Lower plate of a quadcopter's body. It clamps four arms from below and carries the nose. Datum: body centre, nose toward -y.

- Arms: 7 mm thick, about 14 mm wide, running from (0, ±4) toward motors at (±166, ±137). M3 screws pass up through them at (±32.0, ±29.6) and (±16.5, ±25.2).
- Central key above the plate: M3 threads at (-5, -6.5) and (5, 6.5). Nothing may stand proud below them.
- Nose standoffs: M3 at (±14.8, -86).
- Camera cheeks: tabs 13.4 mm long and 2 mm thick, reaching 2.9 mm down, centred at (±10.5, -72.8).
- A driver must reach four screw heads above the plate at (±15.25, ±15.25).
- Loads: 42 N of lift at each motor; 4 kg slung under the centre.
- Low mass matters. Dry, dusty air to 40 °C.
- 2,000 a year.

The plate has to clamp hard at the arms and weigh little elsewhere. I rout it from 3 mm 7075-T6 sheet, whose strength suits the prying at the arm roots.

Each arm gets a lobe 15 mm wide that runs 51 mm out along it, 10 mm past the outer screw. A narrow tongue of plate carries the nose.

Four pockets, 2 mm deep, leave a 1 mm floor between the joints. They are cut from the outer face, as are the two countersinks for the key screws, so one set-up does everything.

The cheek slots are 15 x 2.2 mm. The extra length lets the tabs' square corners clear the slots' round ends. Four 6 mm holes give the driver its way to the screw heads, and eight more serve as vents.

The part in CadQuery (millimetres):

```python
"""Belly plate. Lies with its outer face up."""

import math
import cadquery as cq

M3_CLEAR = 3.2
SUNK_D = 6.72
PLATE_T = 3
CHEEK_T = 2
MOTOR_X, MOTOR_Y = 166, 137
ARM_ORIGIN_Y = 4
ARM_L = math.hypot(MOTOR_X, MOTOR_Y - ARM_ORIGIN_Y)
ARM_COS, ARM_SIN = MOTOR_X / ARM_L, (MOTOR_Y - ARM_ORIGIN_Y) / ARM_L
ARM_SCREW_R = 41
KEY_SCREW = (5, 6.5)
CORNERS = [(1, -1), (-1, -1), (-1, 1), (1, 1)]  # front left, front right, rear right, rear left
NOSE_POST = (14.8, -86)
MID_POST = (16.5, 25.2)
LOBE_R, LOBE_W, WAIST_X = 51, 15, 21
BELLY_X, BELLY_TIP_Y, BELLY_CORNER_Y, BELLY_FLARE_Y = 17.5, -92, -89, -36.5
BELLY_VENTS, VENT_D = [(0, -77.5), (0, -53.5), (10.5, -53.5), (0, -41.5), (7, -32)], 6
STACK = 30.5  # standard square of FPV boards, M3
POCKET_FLOOR, POCKET_R = 1, 2.4  # lightening pockets in the undersides, each as x of its middle, width, y from, y to
WAIST_POCKET = (15, 8, -10, 10)
BELLY_POCKETS = [(0, 15, -87, -58.5), (0, 24, -48.5, -37), WAIST_POCKET]
CAMERA_W = 19
CHEEK_X = CAMERA_W / 2 + CHEEK_T / 2
TAB_Y = -72.8
TAB_SLOT_L = 15
TAB_SLOT_W = 2.2


def on_arm(r, t, side=1, end=1):
    """x and y of a point of the arm in that corner."""
    return side * (r * ARM_COS - t * ARM_SIN), end * (ARM_ORIGIN_Y + r * ARM_SIN + t * ARM_COS)


def arm_reach(x, t):
    """How far along an arm its line t crosses x."""
    return (x + t * ARM_SIN) / ARM_COS


def four(x, y):
    return [(side * x, end * y) for side, end in CORNERS]


def pair(x, y):
    return [(x, y), (-x, y)] if x else [(x, y)]


def both_sides(half):
    """Corners (x, y, radius) of a whole outline from those of its +x half."""
    return half + [(-x, y, r) for x, y, r in reversed(half) if x]


def rounded(corners):
    """The face inside corners (x, y, radius)."""
    shape = cq.Sketch().polygon([c[:2] for c in corners + corners[:1]])
    for x, y, radius in corners:
        if radius:
            shape = shape.vertices(cq.selectors.NearestToPointSelector((x, y, 0))).fillet(radius).reset()
    return shape


def lobe(end):
    """Corners of the plate lobe that clamps one arm, from the waist outward."""
    half = LOBE_W / 2
    return [(*on_arm(arm_reach(WAIST_X, -half), -half, 1, end), 8), (*on_arm(LOBE_R, -half, 1, end), 3), (*on_arm(LOBE_R, half, 1, end), 3)]


def lobe_root(x, end, radius):
    return (*on_arm(arm_reach(x, LOBE_W / 2), LOBE_W / 2, 1, end), radius)


ARM_SCREWS = four(*on_arm(ARM_SCREW_R, 0))
KEY_HOLES = four(*KEY_SCREW)
BELLY_KEY_HOLES = KEY_HOLES[1::2]
STACK_HOLES = four(STACK / 2, STACK / 2)
NOSE_POSTS = pair(*NOSE_POST)
MID_POSTS = four(*MID_POST)

half = [(0, BELLY_TIP_Y, 6), (BELLY_X + 0.5, BELLY_CORNER_Y, 3), (BELLY_X - 0.5, BELLY_FLARE_Y, 4), lobe_root(WAIST_X + 1, -1, 2),
        *lobe(-1)[::-1], *lobe(1), lobe_root(WAIST_X, 1, 6)]
belly = (
    cq.Workplane("XY")
    .placeSketch(rounded(both_sides(half)))
    .extrude(PLATE_T)
    .faces(">Z")
    .workplane(origin=(0, 0, 0))
    .pushPoints(pair(CHEEK_X, TAB_Y))
    .slot2D(TAB_SLOT_L, TAB_SLOT_W, 90)
    .cutThruAll()
    .pushPoints([*NOSE_POSTS, *MID_POSTS, *ARM_SCREWS])
    .hole(M3_CLEAR)
    .pushPoints([*STACK_HOLES, (0, 0), *[p for vent in BELLY_VENTS for p in pair(*vent)]])
    .hole(VENT_D)  # vents, and a driver's way to the stack screws
    .pushPoints([(-x, y) for x, y in BELLY_KEY_HOLES])
    .cskHole(M3_CLEAR, SUNK_D, 90)
)
for x, width, start, end in BELLY_POCKETS:
    pocket = (
        cq.Workplane("XY", origin=(0, 0, POCKET_FLOOR))
        .pushPoints(pair(x, (start + end) / 2))
        .rect(width, end - start)
        .extrude(PLATE_T - POCKET_FLOOR)
        .edges("|Z")
        .fillet(POCKET_R)
    )
    belly = belly.cut(pocket)

result = belly
```
